- Closes the access opening in the right flank of a delivery drone's fuselage; behind it lie plugs that are parted for service.
- Datum: x aft from the side rotors' axis, z up from the ground, in mm.
- The opening's corners (x, z) are (-325, 226.5), (-112, 218.3) with a 40.3 radius, (-36.1, 154.7) and (-292, 163.8). The front edge, from the first corner to the last, borders an open recess.
- The flank is gently curved: 111 to 117 from the centreline along the opening's lower edge, 115 to 118 along its top. The door continues this surface.
- Along the top, round the aft end and forward along the lower edge as far as x = -139, a 7 wide ledge lies 1.0 below the outer surface. The rest of the lower edge is plain 0.8 skin, with no ledge.
- M2 threaded inserts sit at (-300, 220.5) and (-100, 203), their tops 0.95 below the surface.
- Load: airflow at up to 15 m/s, and handling. Rain outdoors.
- 12 a year.

The door has to follow a doubly curved flank and come off often, while almost nothing loads it. At 12 a year a forming tool doesn't pay, so I sinter it in PA12 and paint it.

The skin is 0.8 mm. On a ledge 1.0 mm down, that leaves 0.2 mm under the door and its face flush with the shell. The outline stays 0.3 mm inside the opening at the top, aft and lower edges, and ends flush with the recess in front.

A screw through bare 0.8 mm skin would pull it down into that gap. So each screw gets a 5.4 mm seat that reaches 0.95 mm below the surface and lands on the metal insert. The clamping force then passes from screw head to insert, and the skin isn't bent. The seat stands 0.3 mm proud, which gives the head a flat face on the curved flank. The holes are 2.4 mm, for M2 with some play.

Two screws alone don't hold the door shut in the wind. Air at 15 m/s has a dynamic pressure of 135 Pa. Suction of a third of that, 45 Pa, bows 0.8 mm of PA12 (1700 MPa) about 13 mm outward between screws 200 mm apart, and nothing holds the lower edge. So the door has two more screw seats, at (-200, 216.7) and (-68, 175). I ask the shell's designer for two more M2 inserts there, in the ledge, with their tops 0.95 mm below the surface like the first two; the door relies on them. Where the lower edge has no ledge, the door has two tongues, at x = -265 and -165, each 15 mm wide and 0.8 mm thick, that reach 4 mm behind the shell's skin with 0.2 mm of play. They go in first, with the door's top tilted outward, and then the door swings shut. The spans are about 100 mm; the bow goes with the fourth power of the span, so it falls to a sixteenth, about 0.8 mm.

The model, in FreeCAD:

```python
"""Door right."""

import math
import FreeCAD as App
import Part
from FreeCAD import Vector

WALL = 0.8  # all skins
BOND = 0.2  # glue line, and the play under a cover
LEDGE = 2 * WALL + BOND  # depth of a ledge's back under the skin
SEAM = 0.3  # the gap round a cover
FAR = 400  # past any skin
HULL = [(-728, 184, 330, 16, 24, 194, 100, 316, 70, 328),
        (-700, 164, 332, 24, 35, 192, 104, 316, 70, 329),
        (-590, 130, 336, 35, 48, 178, 114, 316, 74, 331),
        (-480, 102, 339, 45, 62, 164, 118, 314, 76, 333),
        (-400, 80, 336, 53, 87, 134, 119, 305, 72, 329),
        (-300, 56, 329, 60, 108, 108, 119, 290, 66, 324),
        (-190, 35, 320, 62, 114, 93, 119, 271, 62, 314),
        (-80, 17, 303, 62, 115, 80, 119, 247, 60, 297),
        (30, 7, 283, 62, 114, 70, 119, 213, 58, 277),
        (120, 6, 263, 60, 109, 58, 117, 166, 54, 258),
        (190, 6, 241, 58, 98, 42, 106, 152, 46, 236),
        (250, 7, 215, 53, 80, 28, 85, 150, 35, 211),
        (300, 9, 190, 44, 57, 19, 60, 152, 25, 188),
        (338, 11, 171, 29, 34, 19, 35, 153, 21, 170),
        (350, 15, 163, 21, 24, 21, 24, 153, 18, 162)]
HULL_STATIONS = [-728, -712, -690, -660, -620, -575, -530, -485, -440, -395, -350, -305, -260, -210, -160, -110, -60, -10, 35, 80, 120, 158, 192, 224, 254, 281, 304, 322,
                 336, 345, 350]
HULL_BLENDS = (0.35, 0.3, 0.14, 0.3, 0.35)  # the share of each flat that runs out into a corner
RAKE, RAKE_FROM, RAKE_Z = 0.13, 190, 160  # the blunt end leans in toward the belly
DOOR = [(-345, 227), (-112, 218, 40), (-37, 155), (-345, 166)]  # x, z, corner radius
MOUTH = [(-514, 311), (-397, 273), (-378, 288), (-354, 280), (-290, 161)]  # x, z: the open recess's upper edge, then down its slanted aft edge
MOUTH_FLOOR = [(-290, 166, 90), (-350, 178, 116), (-410, 180, 134), (-482, 172, 146), (-705, 198, 176), (-760, 204, 182)]  # x, z in the middle, z at MOUTH_SIDE
MOUTH_SIDE = 125
DOOR_SCREWS = [(-300, 220.5), (-200, 216.7), (-100, 203), (-68, 175)]  # x, z
DOOR_TONGUES, TONGUE_W, TONGUE_L = (-265, -165), 15, 4  # x; width; reach behind the shell's skin
INSERT_TOP = -0.95
COVER_HOLE = 2.4
COVER_SEAT = 0.3


def outline(points, y):
    """A closed wire through the points (x, z) of a side view, at y."""
    corners = [Vector(p[0], y, p[1]) for p in points]
    return Part.makePolygon(corners + corners[:1])


def rod(d, start, end, on):
    """A cylinder along a normal; on is a point and the normal there."""
    point, normal = on
    return Part.makeCylinder(d / 2, end - start, point + normal * start, normal)


def curve(points):
    """The smooth curve that a row of control points shapes."""
    spans = len(points) - 3
    spline = Part.BSplineCurve()
    spline.buildFromPolesMultsKnots(points, [4] + [1] * (spans - 1) + [4], list(range(spans + 1)), False, 3)
    return spline


def moved_in(points, depth, normal):
    """Control points of a section, moved to the left by depth (one for all, or one each)."""
    out = []
    for k, p in enumerate(points):
        a, b = [(points[i + 1] - points[i]).normalize() for i in (max(k - 1, 0), min(k, len(points) - 2))]
        along = (a + b).normalize()
        out.append(p + normal.cross(along) * ((depth[k] if isinstance(depth, list) else depth) / max(a.dot(along), 0.88)))
    return out


def between(rows, x):
    """The row at x, on curves through the given rows that never overshoot them."""
    k = max(0, min(len(rows) - 2, sum(r[0] <= x for r in rows) - 1))
    step = rows[k + 1][0] - rows[k][0]
    t = (x - rows[k][0]) / step

    def slope(i, j):
        p, q = ((rows[n + 1][j] - rows[n][j]) / (rows[n + 1][0] - rows[n][0]) for n in (max(i - 1, 0), min(i, len(rows) - 2)))
        return step * 2 * p * q / (p + q) if p * q > 0 else 0

    return [(1 - t) ** 2 * ((1 + 2 * t) * rows[k][j] + t * slope(k, j)) + t * t * ((3 - 2 * t) * rows[k + 1][j] + (t - 1) * slope(k + 1, j)) for j in range(1, len(rows[0]))]


def hull_points(x):
    belly, top, belly_y, chine_y, chine_z, shoulder_y, shoulder_z, top_y, top_z = between(HULL, x)
    corners = [Vector(x, *p) for p in ((0, belly), (belly_y, belly), (chine_y, chine_z), (shoulder_y, shoulder_z), (top_y, top_z), (0, top))]
    points = [Vector(x, -4, belly)]
    for a, b, share in zip(corners, corners[1:], HULL_BLENDS):
        points += [a + (b - a) * share, b + (a - b) * share, b]
    return [*points[:-2], Vector(x, points[-2].y, top), Vector(x, -4, top)]


def raked(p):
    return p + Vector(RAKE * max(0, (p.x - RAKE_FROM) / (HULL[-1][0] - RAKE_FROM)) ** 2 * (p.z - RAKE_Z), 0, 0)


def hull_section(x, depth):
    """The right half of the section at x, from belly to top, depth under the skin."""
    points, way = hull_points(x), Vector(1, 0, 0)
    inward = [(q - p).normalize() for p, q in zip(points, moved_in(points, 1, way))]
    slopes = [(raked(a) - raked(b)).dot(n) / (raked(a) - raked(b)).x for a, b, n in zip(hull_points(x + 1), hull_points(x - 1), inward)]
    return curve([raked(p) for p in moved_in(points, [depth * math.hypot(1, s) for s in slopes], way)])


def hull(depth=0):
    """The right half of the fuselage as a solid, depth under the skin."""
    wires = []
    for x in (HULL_STATIONS[0] + depth, *HULL_STATIONS[1:-1], HULL_STATIONS[-1] - 1.35 * depth):
        section = hull_section(x, depth)
        closing = Part.LineSegment(section.EndPoint, section.StartPoint)
        wires.append(Part.Wire([section.toShape(), closing.toShape()]))
    return Part.makeLoft(wires, True, False, False, 8)


hulls = {depth: hull(depth) for depth in (0, WALL / 2, WALL, WALL + BOND, LEDGE)}


def on_side(x, z):
    """The point where a line from the right meets the skin, and the normal there, pointing out."""
    line = Part.makeLine(Vector(x, FAR, z), Vector(x, 0, z))
    point = max((v.Point for v in line.common(hulls[0]).Vertexes), key=lambda p: p.y)
    face = min(hulls[0].Faces, key=lambda f: f.distToShape(Part.Vertex(point))[0])
    normal = face.normalAt(*face.Surface.parameter(point))
    return point, normal if normal.y > 0 else normal * -1


def mouth():
    """The open recess in front of the door; it cuts the door's front edge."""
    wires = []
    for y, k in ((-MOUTH_SIDE, 2), (0, 1), (MOUTH_SIDE, 2)):
        wires.append(outline([(MOUTH_FLOOR[-1][0], FAR), (MOUTH[0][0] - 20, FAR), (MOUTH[0][0] - 20, MOUTH[0][1] + 7.5), *MOUTH[1:-1],
                              (MOUTH[-1][0], max(MOUTH[-1][1], MOUTH_FLOOR[0][k] + 4)), *[(row[0], row[k]) for row in MOUTH_FLOOR]], y))
    return Part.makeLoft(wires, True, False, False, 8)


def door(lower=0):
    """The door's outline drawn out along y, moved by lower square to its lower edge."""
    solid = Part.Face(outline(DOOR, 80)).extrude(Vector(0, FAR - 80, 0))
    x, z, radius = DOOR[1]
    corner = [e for e in solid.Edges if abs(e.CenterOfMass.x - x) < 0.01 and abs(e.CenterOfMass.z - z) < 0.01]
    solid = solid.makeFillet(radius, corner)
    edge = Vector(DOOR[2][0] - DOOR[3][0], 0, DOOR[2][1] - DOOR[3][1]).normalize()
    return solid.translated(Vector(0, 1, 0).cross(edge) * lower)


def skin(region):
    """The skin within region."""
    return hulls[0].common(region).cut(hulls[WALL])


def screw_seats(part, places):
    """Flat seats and holes for a cover's screws; each seat bears on its insert."""
    part = part.fuse([rod(5.4, INSERT_TOP, COVER_SEAT, on) for on in places])
    return part.cut([rod(COVER_HOLE, -3, 1, on) for on in places])


def tongue(x):
    """Grows from the back of the door's lower edge, and hooks behind the shell's skin with a little play."""
    strip = Part.makeBox(TONGUE_W, 110, 50, Vector(x - TONGUE_W / 2, 90, 140))
    shell = strip.cut(door()).cut(hulls[WALL + BOND])  # room for the shell's edge
    solid = hulls[WALL / 2].common(strip).common(door(SEAM + TONGUE_L))
    return solid.cut(hulls[LEDGE]).cut(door(-TONGUE_L)).cut(shell)


def make_door_right():
    panel = skin(door()).cut(mouth())
    panel = panel.fuse([tongue(x) for x in DOOR_TONGUES]).removeSplitter()
    return screw_seats(panel, [on_side(*p) for p in DOOR_SCREWS]).removeSplitter()


result = make_door_right()
Part.show(result)
```
